- Four of them pull a motor's rear shield, housing and front flange together.
- Measured from the motor's mounting face: head seat at 147 mm, in an 8 mm counterbore; 4.5 mm clearance holes from there to 13 mm; M4 thread in the aluminium flange from 13 down to 3.8 mm.
- Everything clamped is aluminium and warms by up to 80 K.
- Working load about 250 N a screw from the rear bearing; friction in the joint also holds 21 N m.
- Tightened from the rear to 1.8 N m.
- Damp, hosed-down machines.
- 24,000 a year.

Heat loads this screw more than the motor does. Over 134 mm, aluminium outgrows steel by 134 x 11.4e-6 x 80 = 0.12 mm, which adds up to 190 MPa in the shank. Tightening gives about 2,250 N. With heat and working load, the thread sees some 500 MPa, so I choose class 10.9, with 940 MPa at yield.

It is headed from 23MnB4 wire, thread rolled and hardened. The 3.55 mm shank is thinner than the thread, so it stretches along most of its length and clears the 4.5 mm hole. Zinc flake protects it without bringing hydrogen into hardened steel.

At 142 mm long, it reaches 8 mm into the flange, two diameters, and stops 1.2 mm before the thread's end. The 7 mm head fits the counterbore and takes a 3 mm hex key.

The part in CadQuery (millimetres):

```python
"""Tie screw. z = 0 is the underside of its head, 147 mm behind the motor's mounting face; +z runs rearward, to the head."""

import math

import cadquery as cq

TIE_L = 142
TIE_SHANK_D, TIE_THREAD_L, TIE_HEAD_D, TIE_HEAD_H, TIE_KEY, TIE_KEY_DEPTH = 3.55, 14, 7, 4, 3, 2.2  # M4, class 10.9, head as ISO 4762

head, shank, thread = TIE_HEAD_D / 2, TIE_SHANK_D / 2, TIE_THREAD_L - TIE_L
screw = (
    cq.Workplane("XZ")
    .moveTo(0, -TIE_L)
    .lineTo(2, -TIE_L)
    .lineTo(2, thread)
    .lineTo(shank, thread)
    .lineTo(shank, -0.2)
    .tangentArcPoint((0.2, 0.2))
    .lineTo(head, 0)
    .lineTo(head, TIE_HEAD_H - 0.4)
    .tangentArcPoint((-0.4, 0.4))
    .lineTo(0, TIE_HEAD_H)
    .close()
    .revolve(360, (0, 0, 0), (0, 1, 0))
    .copyWorkplane(cq.Workplane("XY", origin=(0, 0, TIE_HEAD_H)))
    .polygon(6, TIE_KEY / math.cos(math.pi / 6))
    .cutBlind(-TIE_KEY_DEPTH)
)

result = screw
```
